Above each pole's contacts, a chute of thirteen steel plates splits the arc when the breaker opens. This part catches the arc's front foot from the moving fingers and leads it up ahead of the first plate. Sizes run from the front of the slots that hold it and from the plates' lower edges.

- The slots, one in each side wall of the chute, are 2.1 mm wide and 91.8 mm apart at their floors. They start at the plates' lower edges, and a cover closes them 64 mm higher.
- The first plate stands 6 mm behind the datum, and the others follow every 6 mm.
- The chute's front wall is 6 mm ahead.
- The nearest tips of the open fingers stop 23 mm behind and 22 mm below. They overrun a little on rubber buffers, so keep 8 mm away.

It meets arcs of up to 50 kA for some milliseconds. Quantity: 60,000 a year.

A flat plate in the slots would leave the arc a jump of about 30 mm from the finger tips: 21 mm across and 22 mm up. So the runner is a plate with a tongue that goes to meet them.

The plate is 91.6 × 64 mm. It fills the slots from their lower ends to the cover, which keeps it in place without screws. The tongue, 40 mm wide, continues 10 mm below the plate, then bends rearward and slopes down to 15 mm behind and 17 mm below the datum. That leaves about 9 mm to the nearest open fingers. It passes more than 10 mm under the splitting plates, so it doesn't bridge them.

I stamp and bend it from 2 mm DC01 steel, with a 3 mm inside radius, and nickel-plate it against rust. Steel is magnetic and draws the arc toward itself, as the splitting plates do.

CAD program (FreeCAD, mm):

```python
"""Arc runner."""

import math
import FreeCAD as App
import Part
from FreeCAD import Vector


def polar(centre, radius, angle):
    return centre[0] + radius * math.cos(math.radians(angle)), centre[1] + radius * math.sin(math.radians(angle))


def bearing(a, b):
    return math.degrees(math.atan2(b[1] - a[1], b[0] - a[0]))


BEAM_Z = (330, 344)
CHUTE_IN = 43.5
SPLITTER_T = 2
SPLITTER_Z = 272
DIFFUSER_H = 8


def bent(thickness, radius, start, bend, end):
    """The section in (y, z) of a sheet that runs down from start and bends toward +y, with that inside radius."""
    way = bearing(bend, end)
    turn = way + 90
    middle = radius + thickness / 2
    centre = (bend[0] + middle, bend[1] + middle * math.tan(math.radians(turn / 2)))

    def point(p):
        return Vector(0, p[0], p[1])

    inner = [point(polar(centre, radius, 180 + a)) for a in (0, turn / 2, turn)]
    outer = [point(polar(centre, radius + thickness, 180 + a)) for a in (0, turn / 2, turn)]
    start_in = point((start[0] + thickness / 2, start[1]))
    start_out = point((start[0] - thickness / 2, start[1]))
    end_in = point(polar(end, thickness / 2, way + 90))
    end_out = point(polar(end, thickness / 2, way - 90))
    edges = [
        Part.LineSegment(start_out, outer[0]).toShape(),
        Part.Arc(*outer).toShape(),
        Part.LineSegment(outer[2], end_out).toShape(),
        Part.LineSegment(end_out, end_in).toShape(),
        Part.LineSegment(end_in, inner[2]).toShape(),
        Part.Arc(*reversed(inner)).toShape(),
        Part.LineSegment(inner[0], start_in).toShape(),
        Part.LineSegment(start_in, start_out).toShape(),
    ]
    return Part.Face(Part.Wire(edges))


SPLITTER_HALF = CHUTE_IN + 2.3
SPLITTER_H = BEAM_Z[1] - DIFFUSER_H - SPLITTER_Z

plate = Part.makeBox(2 * SPLITTER_HALF, SPLITTER_T, SPLITTER_H, Vector(-SPLITTER_HALF, 0, 0))
section = bent(SPLITTER_T, 3, (SPLITTER_T / 2, 1), (SPLITTER_T / 2, -10), (15, -17))
tongue = section.translated(Vector(-20, 0, 0)).extrude(Vector(40, 0, 0))
runner = plate.fuse(tongue).removeSplitter()

result = runner
Part.show(result)
```
